Inside each rear wing of a drone, a carbon spar lies beside the tube that joins the wing to the fuselage, and this rib passes load from one to the other. Measure from the spar's axis. The spar is 32 mm across; the joiner's carbon sleeve, 28 mm across, is 48 mm ahead at the same height. The skins' inner faces are 26.5 mm above and 22.2 mm below. The leading edge is 142 mm ahead, and a hinge web closes the space 122 mm behind. Cables need a 10 mm way, with an edge guard 1.5 mm thick, 42 mm behind. Allow for 1.1 kN between spar and sleeve. We need 120 a year, and the same part must serve left and right.

Passing 1.1 kN over 48 mm bends the rib with up to 53 N·m in its own plane. At 3 mm thick it is weakest at the spar's hole, which leaves 10 mm of metal above it and only 6 mm below. That gives about 660 mm³ at the lower edge, so the stress is near 80 MPa. That is more than birch plywood can be relied on for. 6061-T6 yields above 240 MPa, so I laser-cut the rib from 3 mm sheet. It is anodised, because bare aluminium corrodes against carbon.

The outline follows the skins with a 0.1 mm glue line, and stops at the hinge web. The sleeve's hole is a close fit for glue, which fixes the rib's place along the wing. The spar's hole has 0.1 mm of clearance all round and stays unglued.

The cables' hole is 13 mm, which leaves their 10 mm inside a grommet. Lightening holes are cut only where at least 7 mm of metal remains beside the other holes. A flat plate with square edges serves both wings as it is.

The model, in build123d:

```python
"""Rear rib B. Lies about x = 0, with y aft and z up; the spar's axis is at y = 2051.3, z = 4.

The figures and branches for front wing, fins, fuselage and shear webs serve the drone's other ribs, not this one.
"""

import math
from bisect import bisect
from collections import namedtuple
from build123d import *

WING_WALL = 1.2
BOND = 0.1  # glue line between a skin and what is bonded into it
WAIST = 500  # height of the widest line: hull below, hatch and deck above
Wing = namedtuple("Wing", "rows above height incidence dihedral")
THICKEST = 0.35  # of the chord
TRAILING = 1.1  # half the thickness of a trailing edge
FRONT = Wing(rows=((100, 128, 985, 146), (200, 153, 820, 112), (300, 161, 619, 79), (400, 153, 464, 54), (520, 133, 396, 43), (700, 90, 338, 39), (1042, 8, 226, 35), (1400, -77, 108, 30), (1710, -151, 8, 26)),
              above=0.62, height=490, incidence=4.75, dihedral=-3.5)
REAR = Wing(rows=((85, 1660, 2425, 172), (200, 1757, 2322, 99), (300, 1838, 2283, 71), (420, 1891, 2260, 57), (600, 1928, 2234, 47), (800, 1954, 2219, 42), (1042, 1974, 2222, 39), (1700, 2029, 2240, 32), (2440, 2094, 2258, 24)),
              above=0.62, height=577, incidence=2.5, dihedral=0.7)  # set so that it cruises with its surfaces level
FIN_ROOT = Wing(rows=((570, 1560, 2562, 58), (625, 1860, 2568, 45), (662, 2075, 2577, 36), (678, 2175, 2582, 33), (695, 2228, 2587, 31)),
              above=0.5, height=0, incidence=0, dihedral=90)
FIN = Wing(rows=((678, 2175, 2582, 33), (695, 2228, 2587, 31), (722, 2278, 2595, 29), (797, 2360, 2621, 24), (859, 2434, 2650, 19), (890, 2486, 2668, 15)),
              above=0.5, height=0, incidence=0, dihedral=90)
SKEG = Wing(rows=((30, 2438, 2560, 22), (90, 2378, 2560, 26), (250, 2265, 2560, 40), (420, 2130, 2560, 50)), above=0.5, height=0, incidence=0, dihedral=90)  # the lower fin
RIB_T, WEB_T, SHEAR_T = 3, 4, 1.5
SPAR_LINE = {FRONT: ((236, 277), (1600, -72), 3.6), REAR: ((204, 2040), (1950, 2108), 4)}  # two points in plan, and the height
SPAR_TUBES = {FRONT: ((26, 18.1, 238, 1150), (18, 15, 1070, 1600)), REAR: ((32, 26.1, 206, 1130), (26, 22, 1040, 2360))}  # outside, bore, from, to
SPAR_TIP = {FRONT: 14, REAR: 12}  # the outer tube tapers to this
Joiners, Tube = namedtuple("Joiners", "mouth lock web tubes"), namedtuple("Tube", "y z d wall reach")
JOINERS = {FRONT: Joiners(226, 255, (232, 205, 470), (Tube(312, 442, 25, 3, 446), Tube(405, 442, 16, 2, 348))),
           REAR: Joiners(194, 222, (200, 1905, 2200), (Tube(2002, 500, 25, 5, 598), Tube(2153, 486, 16, 2, 338)))}
SLEEVE_WALL = 1.5
RIBS = {FRONT: dict(zip("ABCDEFG", (340, 438, 486.5, 760, 939.5, 1250, 1580))), REAR: dict(zip("ABCDEFGH", (316.5, 494.5, 590, 860, 1250, 1700, 1930, 2343.5)))}
ROOT_RIBS = {wing: {k: x for k, x in ribs.items() if x < JOINERS[wing].tubes[0][-1]} for wing, ribs in RIBS.items()}
GROMMET_WALL = 1.5
LANE = {FRONT: ([(234, 360, 21), (280, 342, 25), (340, 286, 23), (438, 268, 11), (486.5, 251, 7), (760, 182, 4), (939.5, 148, 4)], 23),
        REAR: ([(202, 2096, -5), (316.5, 2088, 2), (494.5, 2093, 4), (590, 2097, 4), (860, 2104, 4), (1042, 2108, 4), (1250, 2114, 4)], 10)}
HARD_POINT_X = (1026, 1066)
SHEAR_WEBS = {FRONT: {"inner": ((RIBS[FRONT]["B"] + 2, 18.5), (HARD_POINT_X[0] - 0.5, 18.5)), "outer": ((HARD_POINT_X[1] + 0.5, 18.5), (RIBS[FRONT]["G"] - 2, 12))},
              REAR: {"inner": ((RIBS[REAR]["C"] + 2, -20.5), (HARD_POINT_X[0] - 0.5, -20.5)), "aft": ((RIBS[REAR]["C"] + 2, 28), (HARD_POINT_X[0] - 0.5, 28)),
                     "outer": ((HARD_POINT_X[1] + 0.5, -20.5), (RIBS[REAR]["H"] - 2, -10))}}
Surface = namedtuple("Surface", "wing inner outer z hinges servo end_gap")
ELEVATOR = Surface(FRONT, (492, 365), (934, 215), 2.5, (0.06, 0.25, 0.35, 0.92), 0.305, 3.5)
ELEVON = Surface(REAR, (320, 2196), (1196, 2176), 1.5, (0.04, 0.26, 0.49, 0.555, 0.76, 0.96), 0.525, 1.5)
AILERON = Surface(REAR, (1198, 2176), (2340, 2217), 1.5, (0.025, 0.3, 0.34, 0.55, 0.75, 0.96), 0.32, 1.5)
RUDDER = Surface(FIN, (622, 2365), (876, 2570), 0, (0.1, 0.39, 0.53, 0.88), 0.46, 3.5)
SURFACES = (ELEVATOR, ELEVON, AILERON)  # of one side
HINGE_WEBS = {-1: 15, 1: 3}  # from the hinge line to the fixed web ahead, and to the surface's spar behind
FIN_POST_D = 10
STRUT_D = 14
STRUT_SLEEVE_D, STRUT_SLEEVE_Z = 18, (140, 520)  # a second tube doubles it where it is bent most
FIN_POSTS = ((2300, 285, 700), (2470, 10, 618))  # y, from z, to z
FIN_RIBS = {"A": (SKEG, 120), "B": (SKEG, 300), "C": (FIN_ROOT, 682), "D": (FIN, 689), "E": (FIN, 835), "F": (FIN_ROOT, 616.5)}
FIN_FLOOR_FROM, RUDDER_LEAD_Y = 2270, 2326  # where the rib under the rudder begins; the servo's lead goes down here
HOSE_D = 8


def along(rows, at):
    """The columns of rows at a value of the first, on curves that never overshoot."""
    k = min(max(bisect([r[0] for r in rows], at) - 1, 0), len(rows) - 2)
    step = rows[k + 1][0] - rows[k][0]
    t = (at - rows[k][0]) / step

    def slope(j, i):
        spans = [(rows[m + 1][0] - rows[m][0], rows[m + 1][i] - rows[m][i]) for m in (max(j - 1, 0), min(j, len(rows) - 2))]
        (h0, p), (h1, q) = [(h, rise / h) for h, rise in spans]
        return 3 * (h0 + h1) / ((h0 + 2 * h1) / p + (2 * h0 + h1) / q) if p * q > 0 else 0

    return [(1 + 2 * t) * (1 - t) ** 2 * rows[k][i] + t * (1 - t) ** 2 * step * slope(k, i) + t * t * (3 - 2 * t) * rows[k + 1][i] + t * t * (t - 1) * step * slope(k + 1, i) for i in range(1, len(rows[0]))]


def fullness(wing, side):
    return 2 if side > 0 and wing.above > 0.5 else 2.3


def aerofoil(u, high, full):
    """Height over the chord plane at u of the chord."""
    if u < THICKEST:
        return high * (1 - (1 - max(u, 0) / THICKEST) ** full) ** (1 / full)
    s = (u - THICKEST) / (1 - THICKEST)
    return TRAILING + (high - TRAILING) * (1 - 1.5 * s * s + 0.5 * s ** 3)


def wing_z(wing, side, x, y, inset=0):
    """z of the upper (side 1) or lower (-1) surface in the wing's frame, moved in by inset."""
    def high(x, y):
        le, te, thick = along(wing.rows, x)
        return aerofoil((y - le) / (te - le), thick * (wing.above if side > 0 else 1 - wing.above), fullness(wing, side))

    if not inset:
        return side * high(x, y)
    downhill = complex(high(x - 0.05, y) - high(x + 0.05, y), high(x, y - 0.05) - high(x, y + 0.05))
    rim = [(inset * math.sin(a) * downhill / (abs(downhill) or 1), inset * math.cos(a)) for a in steps(0, 1.5, 10)]
    return side * min(high(x + way.real, y + way.imag) - drop for way, drop in rim)


def crossing(is_past, low, high):
    """Where is_past turns true between low and high."""
    for _ in range(24):
        low, high = (low, (low + high) / 2) if is_past((low + high) / 2) else ((low + high) / 2, high)
    return high


def steps(first, last, count):
    return [first + (last - first) * k / count for k in range(count + 1)]


def wing_place(wing):
    """The frame of a left wing or a fin: x along the span, y aft, z off the chord plane."""
    return Pos(0, 0, wing.height) * Rot(-wing.incidence, 0, 0) * Rot(0, -wing.dihedral, 0)


def spot(place, *point):
    return (place * Pos(*point)).position


def curve(points):
    return Edge.make_spline([Vector(p) for p in points], parameters=list(range(len(points))))


def closed(*runs):
    """A face bounded by runs of points: a curve through each run, a line from each to the next."""
    edges = []
    for run, following in zip(runs, (*runs[1:], runs[0])):
        if len(run) > 1:
            edges.append(curve(run))
        if (Vector(run[-1]) - Vector(following[0])).length > 1e-6:
            edges.append(Edge.make_line(run[-1], following[0]))
    return Face(Wire(edges))


def spar_point(wing, x):
    (x0, y0), (x1, y1), z = SPAR_LINE[wing]
    return Vector(x, y0 + (x - x0) * (y1 - y0) / (x1 - x0), z)


def spar_d(wing, x):
    (inner, *_, joint), (outer, *_, end) = SPAR_TUBES[wing]
    return inner if x < joint else outer + (SPAR_TIP[wing] - outer) * (x - joint) / (end - joint)


def shear_web_ends(wing, name):
    return [complex(x, spar_point(wing, x).Y + aft) for x, aft in SHEAR_WEBS[wing][name]]


def joiner_point(wing, x, tube, up=0):
    """A point on a joiner's axis, or above it, in the wing's frame."""
    return spot(wing_place(wing).inverse(), x, tube.y, tube.z + up)


def surfaces_of(wing):
    return [RUDDER] if wing in (FIN_ROOT, FIN) else [surface for surface in SURFACES if surface.wing is wing]


def hinge_length(surface):
    return math.dist(surface.inner, surface.outer)


def hinge_y(surface, x, aft):
    """y at x of a line that runs so far aft of the hinge line."""
    (x0, y0), (x1, y1) = surface.inner, surface.outer
    return y0 + ((x - x0) * (y1 - y0) + aft * hinge_length(surface)) / (x1 - x0)


def cove_y(surface, *xs):
    """y at which what lies ahead of a surface ends against the fixed web."""
    return min(hinge_y(surface, x, -HINGE_WEBS[-1] - WEB_T) for x in xs) - BOND


def room_runs(wing, xs, inset, first=None, last=None):
    """Upper and lower edge (y, z) of what fits between the skins at all of xs."""
    def z(side, y):
        return side * min(side * wing_z(wing, side, x, y, inset) for x in xs)

    le, te, _ = along(wing.rows, xs[0])
    thickest = le + THICKEST * (te - le)
    first = first or crossing(lambda y: z(1, y) - z(-1, y) > 0.55 * (z(1, thickest) - z(-1, thickest)), le - 20, thickest)
    last = last or crossing(lambda y: z(1, y) - z(-1, y) < 4, thickest, te)
    ys = [first + (last - first) * s ** 1.5 for s in steps(0.05, 1, 14)]
    ys = [first + (y - ys[0]) * (last - first) / (last - ys[0]) for y in ys]
    return [(y, z(1, y)) for y in ys], [(y, z(-1, y)) for y in ys[::-1]]


def rib_holes(wing, x):
    """y, z, half length and half height of the holes for what passes through a rib."""
    if wing not in SPAR_LINE:
        rear = FIN_POST_D if wing is not SKEG else STRUT_SLEEVE_D if x > STRUT_SLEEVE_Z[0] else STRUT_D
        ways = *FIN_POSTS, (RUDDER_LEAD_Y, WAIST, FIN_POSTS[0][2])
        return [(y, 0, d / 2, d / 2) for (y, low, high), d in zip(ways, (FIN_POST_D, rear, HOSE_HOLE)) if low < x < high]
    centre, r = spar_point(wing, x), spar_d(wing, x) / 2
    sweep = abs(spar_point(wing, x + 1).Y - centre.Y)
    holes = [(centre.Y, centre.Z, r * math.hypot(1, sweep) + RIB_T / 2 * sweep + BOND, r + BOND)]
    for tube in JOINERS[wing].tubes:
        if x < tube.reach:
            at = joiner_point(wing, crossing(lambda along_joiner: joiner_point(wing, along_joiner, tube).X > x, 0, 700), tube)
            holes.append((at.Y, at.Z, *[tube.d / 2 + SLEEVE_WALL + BOND / 2 + RIB_T / 2 * abs(math.sin(math.radians(wing.dihedral)))] * 2))
    way, d = LANE[wing]
    r = d / 2 + GROMMET_WALL * (x in ROOT_RIBS[wing].values())
    return holes + [(y, z, r, r) for at, y, z in way if at == x]


def halving(own, other, slope):
    """Width of the slot in a plate that another one crosses at a slope."""
    return other * math.hypot(1, slope) + own * abs(slope) + 2 * BOND


def rib_slots(wing, x):
    """y and width of the slots that the shear webs drop into, down to the spar's axis."""
    ends = [shear_web_ends(wing, name) for name in SHEAR_WEBS.get(wing, ())]
    lines = [(start, (end - start).imag / (end - start).real) for start, end in ends if start.real < x < end.real]
    return [(start.imag + slope * (x - start.real), halving(RIB_T, SHEAR_T, slope)) for start, slope in lines]


HOSE_HOLE = HOSE_D + 2 * GROMMET_WALL
wing = REAR
x = RIBS[REAR]["B"]

faces, floor = (x - RIB_T / 2, x + RIB_T / 2), (wing, x) == FIN_RIBS["F"]  # floor is true only for one of the fin's ribs
cove = [cove_y(surface, *faces) for surface in surfaces_of(wing) if surface.inner[0] < x < surface.outer[0]]
upper, lower = room_runs(wing, faces, WING_WALL + BOND, FIN_FLOOR_FROM if floor else None, min(cove, default=None))
holes, slots = rib_holes(wing, x), rib_slots(wing, x)
with BuildPart() as plate:
    with BuildSketch(Plane.YZ):
        add(closed(upper, lower))
        for y in steps(upper[0][0], upper[-1][0], 40):  # lightening holes, where there is room
            top, bottom = (wing_z(wing, side, x, y, WING_WALL) for side in (1, -1))
            r = round(0.28 * (top - bottom))
            if r > 3 and not floor and upper[0][0] + 2 * r + 6 < y < upper[-1][0] - r - 8 and all(abs(y - hole[0]) > r + hole[2] + 7 for hole in holes) and all(abs(y - at) > r + 7 for at, _ in slots):
                holes.append((y, (top + bottom) / 2, r, r))
        for y, z, half_length, half_height in holes:
            with Locations((y, z)):
                Circle(half_length, mode=Mode.SUBTRACT) if half_length == half_height else Ellipse(half_length, half_height, mode=Mode.SUBTRACT)
        for y, wide in slots:
            with Locations((y, SPAR_LINE[wing][2])):
                Rectangle(wide, 60, align=(Align.CENTER, Align.MIN), mode=Mode.SUBTRACT)
    extrude(amount=RIB_T / 2, both=True)

result = plate.part
```
